- Keeps rain out of an unused charging socket, between its hinged flap and its round rim. O-rings further back keep the housing itself tight.
- Datum: the flap's flat inside face, with radii from the socket's centre.
- Flap: polycarbonate, with a clear flat area 64 mm across to carry the seal.
- Rim: a flat ring from radius 27.6 to 29.6 mm. With the flap shut it lies 2.1 mm from the datum; feet on the flap set this gap.
- Hinge: axis 43 mm above the centre and 4.1 mm from the datum, on the rim's side.
- A spring shuts the flap with only 1.3 N at its centre, and the seal must not hold it open.
- 14,600 openings in ten years, in sun and rain at −25 to +50 °C.
- One a charger, 20,000 a year.

With 1.3 N to close it, the seal has to bend, not squash. A solid ring 1 mm wide, squeezed by a quarter, would need about 2π × 28.6 × 1 × 2.5 MPa × 0.25 = 112 N. So I chose a thin conical lip, which needs an estimated 0.5 N, still to be tested.

- The lip is about 0.9 mm thick and reaches from radius 23.7 to 28.8 mm. Its free height of 2.8 mm against a gap of 2.1 gives 0.7 mm of bend, with 1.2 mm still open behind it.
- A flat 0.4 mm wide at its tip lands inside the rim's 2 mm ring.
- It flares outward, so water from outside presses it on to the rim.
- A flat foot, 4.2 mm wide and 1.2 mm thick, gives the glue 570 mm² on the flap.

EPDM stands sun and ozone and stays flexible at −25 °C. The ring is compression moulded at 50 Shore A, with the flash kept off the sealing face.

CAD program (FreeCAD, mm):

```python
"""Flap seal. A flat foot and a thin cone, at its free height."""

import FreeCAD as App
import Part
from FreeCAD import Vector

LIP_FOOT, LIP_R, LIP_H, FOOT_T, LIP_T = (19.5, 23.7), 28.8, 2.8, 1.2, 0.9  # the lip gives 0.7 under about 0.5 N

bore, root = LIP_FOOT
points = [
    (bore, 0),
    (root, 0),
    (LIP_R, LIP_H - LIP_T),
    (LIP_R, LIP_H),
    (LIP_R - 0.4, LIP_H),
    (root + 0.7, FOOT_T),
    (bore, FOOT_T),
]
profile = Part.makePolygon([Vector(x, 0, z) for x, z in points + points[:1]])
seal = Part.Face(profile).revolve(Vector(0, 0, 0), Vector(0, 0, 1), 360)

result = seal
Part.show(result)
```
